- **Job:** joins a truck's drive unit to its steering shaft, and ends the steering at 90° each way.
- **Datum:** steering axis and the drive's top face, wheel straight ahead.
- **Drive:** round face, 130 across, with four M10 threads on a 100 circle, at 45° to the direction of travel.
- **Shaft:** 55 mm, down to a shoulder 12 above the datum. Below that it is 39.96 mm, and runs on through, 4 deep into a pilot bore in the drive.
- **Stops:** two fixed round posts of 25 mm, centred 84.4 to each side and 25 behind the axis. Their lower ends are 3 above the datum.
- **Loads:** 4.5 kN of weight, 560 N m of bending from the brake, and 150 N m from the operator against a stop.
- **Number:** 200 a year.

One flat blank can do both jobs, so this is a 12 mm S355 plate, laser-cut, welded to the shaft and zinc-plated with it.

The disc matches the drive's 130 mm face and has four 11 mm holes for its screws. The 40.4 centre hole slips over the shaft's 39.96 end, up to the shoulder, for welding.

A finger points straight ahead and meets the posts. It is 25 wide: after a quarter turn its flank lies 12.5 behind the axis, exactly where the post's surface is. It reaches 98 mm out, past the contact at 84.4. The operator's 150 N m makes 1.8 kN there, and 19 mm inward, at the disc's edge, it bends the finger with 28 MPa. The 12 mm thickness overlaps the posts by 9. The disc itself turns 10 mm inside them.

The part in CadQuery (millimetres):

```python
"""Steering flange."""

import cadquery as cq

FLANGE_T = 12
STEER_PCD = 100
STEER_STOP_R = 88
STEER_STOP_D = 25
PILOT_D = 40
FREE = {3: 3.4, 4: 4.5, 5: 5.5, 6: 6.6, 8: 9, 10: 11, 12: 13.5, 14: 15.5, 16: 17.5}

# the finger that meets the stops
finger = (
    cq.Workplane("XY")
    .box(STEER_STOP_D, STEER_STOP_R + 10, FLANGE_T, centered=(True, False, False))
    .edges("|Z")
    .fillet(4)
)

result = (
    cq.Workplane("XY")
    .circle((STEER_PCD + 30) / 2)
    .extrude(FLANGE_T)
    .union(finger)
    .faces(">Z")
    .workplane(origin=(0, 0, FLANGE_T))
    .hole(PILOT_D + 0.4)
    .polarArray(STEER_PCD / 2, 45, 360, 4)
    .hole(FREE[10])
)
```
